- Yearly need: 100,000.
- Insulates the middle of a live, flexible copper link against dropped tools and sense wires, at up to 60 V DC. At least the middle 30 mm must be covered all round.
- The link is 32 mm wide, 2 mm thick and 90 mm long. Take x from mid-length and z from its flat underside.
- Between x = ±7.35 it arches up 3.8 mm, with radius 4.5 mm under the crown and 2.5 mm on top of the feet. Its layers are loose out to x = ±14, and those loose ends must be covered too.
- Keep clear of the cell terminals, from x = ±26 outward, and of the lids at z = -2.7. The ceiling is z = 8.
- The link's ends spread 1.5 mm and tilt 6 degrees either way, 5,000 times. The insulation must not creep along.
- Copper at up to 105 °C; the material must not keep burning.
- It is fitted after the link is finished.

A tube that shrinks in place can pass over the end and still finish tight. The material is cross-linked, flame-retardant LDPE heat-shrink, rated 125 °C. Plain LDPE would soften at 105 °C. Tube is cut from the reel, slid on and shrunk.

To pass the arch even when held straight, the flattened tube needs 2 × (32 + 5.8) = 75.6 mm of girth, or a bore of about 24.1 mm.

Shrunk, the wall is 0.5 mm. The sleeve then reaches from z = -0.5 to 6.3, which leaves 2.2 mm to the lids.

It is 41 mm long at the edges. The ends curve inward by 3 mm each, so the middle is 35 mm long and still laps 3.5 mm past the loose layers. The terminals stay at least 5.5 mm away.

It lies close along the edges and bridges the hollows between them, with a foot radius of 10 mm on top and a 0.5 mm gap under the crown. The arch stops it sliding, so there is no glue.

CAD program (CadQuery, mm):

```python
"""Sleeve. Heat-shrink tube: it grips by its shrinkage, and the arch keeps it from sliding."""

from math import acos, cos, sin
import cadquery as cq

LENGTH = 90
WIDTH = 32
FOIL = 0.1  # annealed copper, core and facings alike
COPPER_FOILS = 18  # between the two nickel-plated facings
PACK = (COPPER_FOILS + 2) * FOIL
RISE = 3.8  # leaves 2.5 of spare length
CROWN_R = 4.5  # under the pack
FOOT_R = 2.5  # on top of the pack
SLEEVE_LENGTH = 41
SLEEVE_WALL = 0.5
SLEEVE_WIDTH = WIDTH + 2 * SLEEVE_WALL
SLEEVE_BOW = 3  # each end draws back this far between the edges
BOW_R = SLEEVE_WIDTH**2 / (8 * SLEEVE_BOW) + SLEEVE_BOW / 2
SLEEVE_HUG = 1  # it lies close this far in from each edge, and bridges the hollows in between
OVER_FEET = {"foot_r": 10}
UNDER_CROWN = {"crown_r": 5.5, "rise": 3.3}


def arch_line(z, length, rise=RISE, crown_r=CROWN_R, foot_r=FOOT_R):
    """The points, left to right, of the side view of the face that lies z above the pads' underside."""
    centres = crown_r + PACK + foot_r
    flank = acos(1 - rise / centres)
    toe = -centres * sin(flank)
    r = foot_r + PACK - z
    foot = [(toe + r * sin(a), z + r * (1 - cos(a))) for a in (0, flank / 2, flank)]
    left = [(-length / 2, z), *foot]
    return [*left, (0, z + rise), *[(-x, y) for x, y in reversed(left)]]


def arch_section(low, high, length, offset, bridged=False):
    """The side view of all that lies between two such faces."""
    under, over = (UNDER_CROWN, OVER_FEET) if bridged else ({}, {})
    bottom = arch_line(low, length, **under)
    top = arch_line(high, length, **over)[::-1]
    section = cq.Workplane("XZ").workplane(offset=offset).moveTo(*top[-1])
    for line in (bottom, top):
        section = (
            section.lineTo(*line[0])
            .lineTo(*line[1])
            .threePointArc(line[2], line[3])
            .threePointArc(line[4], line[5])
            .threePointArc(line[6], line[7])
            .lineTo(*line[8])
        )
    return section.close().val()


def sleeve_body(wall, length):
    """The sleeve's bore, grown by wall."""
    sections = [
        arch_section(-wall, PACK + wall, length, side * (WIDTH / 2 - SLEEVE_HUG), bridged=side == 0)
        for side in (-1, 0, 1)
    ]
    body = cq.Workplane(obj=cq.Solid.makeLoft(sections))
    for side in body.faces("|Y").vals():
        edge = cq.Solid.extrudeLinear(side, side.normalAt() * (SLEEVE_HUG + wall))
        body = body.union(cq.Workplane(obj=edge))
    return body


bows = (
    cq.Workplane("XY")
    .rarray(SLEEVE_LENGTH + 2 * (BOW_R - SLEEVE_BOW), 1, 2, 1)
    .circle(BOW_R)
    .extrude(2 * PACK, both=True)
)

result = (
    sleeve_body(SLEEVE_WALL, SLEEVE_LENGTH)
    .faces("|Y")
    .edges()
    .fillet(SLEEVE_WALL)
    .cut(sleeve_body(0, LENGTH))
    .cut(bows)
)
```
